A micro servo needs a lid that closes its 30 × 12 mm underside, protects the circuit board and clamps the lead; 200,000 are made a year, for use out of the wet. With heights from the lid's underside, the seam is at 2.3 mm and the case's end walls above it are 1 mm thick; the board, 25.6 × 9.6 mm with its corners cut away to 2.05 mm round the screws' axes, has its lower face at 1.25, with the lead's three solder joints standing 0.35 mm below it near the lead's end at 1.7 mm pitch. Two motor terminals reach 0.25 mm below it on its long centreline, 3.75 and 10.95 mm from the middle toward the other end, and three potentiometer wires are soldered in 8.9 mm from the middle toward the lead, up to 3.6 mm off that line. Four 1.6 mm screws with 3 mm heads come up through the lid at 26.6 × 8.5 mm, and at the lead's end a ribbon of three 1.2 mm wires leaves through a notch 3.8 mm wide whose top is at 6.4 and which is open down to the seam, edged outside by a 0.4 mm rim from 4.8 up.

The lid is a shallow tray in PA6-GF30, moulded between two plates and parted at the seam. It is set in 0.1 mm all round, so it never stands proud of the case.

A ledge 0.1 mm under the board keeps it from dropping. Inside the ledge the floor is 0.8 mm thick and lies 0.45 mm under the board. This trough runs 5 mm wide toward the ends, so the lead's three solder joints and the outer motor terminal hang free. The potentiometer's joints lie over its wider part, and must be trimmed to 0.35 mm as well. That part is 8.4 mm wide, which leaves only 4.2 − 3.6 = 0.6 mm from the outermost joint's axis to the ledge, so that joint's pad and solder must also keep within 1 mm across, or they land on the ledge.

The lead needs a clamp, and the lid's own screws can close it. A tongue rises into the notch to 5.4 mm and leaves 1 mm for the 1.2 mm wires. A small bar on it completes the rim round the exit; under the bar the mould's parting steps up from the seam to 4.8 mm, so it needs no slide.

Two lips, 0.8 mm high with 0.1 mm of play, locate the lid between the end walls. The screw heads sit in 0.6 mm deep corner seats. A notch at the end away from the lead takes a blade for prying.

CAD program (CadQuery, mm):

```python
"""Bottom cover."""

import math
import cadquery as cq

LENGTH, WIDTH, CORNER_R = 30, 12, 1
LOW_SEAM = 2.3
DRAFT = 0.5
STEEP_DRAFT = 5
WALL, RIB, INSIDE_R, FLOOR_R = 1, 0.8, 0.45, 0.25
DIMPLE_D = 2.1
DIMPLE_DEPTH = 0.25
PIP_D = 0.7
COVER_INSET, COVER_EDGE_R, SEAT_R, SEAT_DEPTH = 0.1, 0.5, 1.6, 0.6
PRY_W, PRY_H, PRY_DEPTH = 5, 0.6, 0.5
SCREW_PITCH_X = 26.6
SCREW_PITCH_Y = 8.5
SCREW_CLEAR_D = 1.7
POST_R = 1.8
LIP_H = 0.8
LIP_PLAY = 0.1
END_LIP_W = 4
LEAD_Z = 5.9
NOTCH_W = 3.8
RIM = 0.4
RIM_BOTTOM = 4.8
BAR_W = 3.5
GRIP_GAP = 1  # the notch and the cover's tongue squeeze the ribbon
NOTCH_TOP = LEAD_Z + GRIP_GAP / 2
LEAD_IN = 0.1
BOARD_L = 25.6
BOARD_W = 9.6
BOARD_T = 0.8
PAD_PITCH = 1.7
JOINT_ROOM = 1.6  # the cover leaves this width free under each of the lead's solder joints, which are trimmed to 0.35
INSULATOR_T = 0.25
BOARD_TOP = LOW_SEAM - INSULATOR_T
BOARD_Z = BOARD_TOP - BOARD_T
FIT = 0.1
LEDGE_W = 0.6
COVER_WALL = 0.8


def level(z, x=0):
    return cq.Workplane("XY", origin=(x, 0, z))


def lean(height, angle=DRAFT):
    return height * math.tan(math.radians(angle))


def rounded(length, width, radius):
    return cq.Sketch().rect(length, width).vertices().fillet(radius).reset()


def corners(radius):
    """Four rounded squares that reach in from the corners of the case, round its screws."""
    size = WIDTH / 2
    return (
        cq.Sketch()
        .rarray(SCREW_PITCH_X + size - 2 * radius, SCREW_PITCH_Y + size - 2 * radius, 2, 2)
        .face(rounded(size, size, radius))
        .reset()
    )


def room_plan(length, width, inset=0):
    """The inside of the cover, between its walls and its four screw posts."""
    return (
        cq.Sketch()
        .rect(length - 2 * (WALL + RIB + inset), width - 2 * (COVER_WALL + inset))
        .face(corners(POST_R + inset), mode="s")
        .reset()
        .vertices(">Y or <Y")
        .fillet(INSIDE_R - inset)
        .reset()
    )


length, width, ledge = LENGTH - 2 * COVER_INSET, WIDTH - 2 * COVER_INSET, BOARD_Z - FIT

# The outside of the bottom cover, up to its seam
cover = (
    level(LOW_SEAM)
    .placeSketch(rounded(length, width, CORNER_R))
    .extrude(-LOW_SEAM, taper=2 * DRAFT)
    .faces("<Z")
    .edges()
    .fillet(COVER_EDGE_R)
)

# Seats for the screw heads, and dimple with its pip
seats = (
    level(0)
    .placeSketch(corners(SEAT_R + lean(SEAT_DEPTH, STEEP_DRAFT)))
    .extrude(SEAT_DEPTH, taper=STEEP_DRAFT)
)
dimple = (
    cq.Workplane("XZ")
    .polyline([
        (0, 0),
        (DIMPLE_D / 2 + LEAD_IN, 0),
        (DIMPLE_D / 2, DIMPLE_DEPTH),
        (PIP_D / 2, DIMPLE_DEPTH),
        (PIP_D / 4, DIMPLE_DEPTH / 2),
        (0, DIMPLE_DEPTH / 2),
    ])
    .close()
    .revolve(360, (0, 0), (0, 1))
)
cover = cover.cut(seats).cut(dimple)

# Tray, with a ledge that lies just under the board
tray_depth = LOW_SEAM - ledge
tray = (
    level(ledge)
    .placeSketch(
        room_plan(length, width, lean(tray_depth, 2 * DRAFT)),
        room_plan(length, width).moved(cq.Location(cq.Vector(0, 0, tray_depth))),
    )
    .loft()
)
floor = (
    level(ledge)
    .placeSketch(rounded(SCREW_PITCH_X - 2 * POST_R - WALL, BOARD_W - 2 * LEDGE_W, 1))
    .extrude(COVER_WALL - ledge, taper=STEEP_DRAFT)
)
joint_room = (
    level(ledge)
    .placeSketch(rounded(BOARD_L - 2 * LEDGE_W, 2 * PAD_PITCH + JOINT_ROOM, 0.5))
    .extrude(COVER_WALL - ledge, taper=STEEP_DRAFT)
)
cover = (
    cover.cut(tray)
    .cut(floor.union(joint_room))
    .edges(cq.selectors.BoxSelector(
        (-LENGTH, -WIDTH, COVER_WALL - 0.01), (LENGTH, WIDTH, COVER_WALL + 0.01)
    ))
    .fillet(FLOOR_R)
)

# Lips that locate it in the middle case
lips = (
    level(LOW_SEAM)
    .rarray(LENGTH - 2 * (WALL + LIP_PLAY) - RIB, 1, 2, 1)
    .rect(RIB, END_LIP_W)
    .extrude(LIP_H, taper=STEEP_DRAFT)
)

# Tongue that closes the notch and holds the lead against its top
tongue = (
    level(LOW_SEAM, (length - WALL) / 2 - LIP_PLAY)
    .rect(WALL + 2 * LIP_PLAY, NOTCH_W - 2 * LIP_PLAY)
    .extrude(NOTCH_TOP - GRIP_GAP - LOW_SEAM, taper=DRAFT)
)

# Bar that closes the rim under the lead; the tongue's face below it is drafted the other way
bar = (
    level(RIM_BOTTOM, LENGTH / 2)
    .rect(2 * RIM, BAR_W)
    .extrude(NOTCH_TOP - GRIP_GAP - RIM_BOTTOM, taper=DRAFT)
)
bar_foot = (
    level(RIM_BOTTOM, length / 2 + lean(RIM_BOTTOM - LOW_SEAM) - RIM / 2)
    .rect(RIM, BAR_W)
    .extrude(LOW_SEAM - RIM_BOTTOM, taper=DRAFT)
)
cover = cover.union(lips).union(tongue).union(bar).union(bar_foot)

# Notch for prying it off
pry_r = (PRY_W ** 2 / 4 + PRY_H ** 2) / (2 * PRY_H)
pry_notch = (
    cq.Workplane("YZ", origin=(-length / 2, 0, LOW_SEAM - PRY_H + pry_r))
    .circle(pry_r)
    .extrude(PRY_DEPTH, both=True)
)
screw_holes = (
    level(0)
    .rarray(SCREW_PITCH_X, SCREW_PITCH_Y, 2, 2)
    .circle(SCREW_CLEAR_D / 2)
    .extrude(LOW_SEAM)
)

result = cover.cut(pry_notch).cut(screw_holes)
```
